- A robot's base turn ends where a cast lug meets a steel blade. This part lies between them and softens a touch at slow jogging speed, about 0.2 J. A crash at full speed is the blade's business.
- It sits on the blade's flat side face, 23.9 mm long by 48 mm high above the root radius. At the end of the working turn, 170 degrees either way, 5.4 mm is free between face and lug. The lug may touch this part only past that.
- The lug covers the top 17 mm of the face, and all but about 6 mm of its length at the outer end.
- Grease mist, welding dust, 0 to 40 °C.
- Two blade faces per robot, 600 pieces a year.

At 0.2 J a plain piece of rubber is enough. If it gives 0.6 mm, the mean force is 0.2 / 0.0006 = 330 N. The lug covers about 17 x 16 mm of it, so that is 1.2 MPa.

NBR stands the grease. The pad is cut from 4 mm sheet. That leaves 5.4 - 4 = 1.4 mm at the end of the working turn, so the lug meets the rubber about half a degree later. It measures 22 x 18 mm: a little short of the face's length, so no edge hangs over, and slightly higher than the band that the lug covers.

There are no holes. It is glued on, since a screw head would meet the lug before the rubber had done its work. The corners have a 2 mm radius, so they are less likely to peel.

The part in CadQuery (millimetres):

```python
"""J1 stop pad."""

import cadquery as cq

STOP_PAD = (22, 18, 4)

result = (
    cq.Workplane("XY")
    .box(*STOP_PAD, centered=(True, True, False))
    .edges("|Z")
    .fillet(2)
)
```
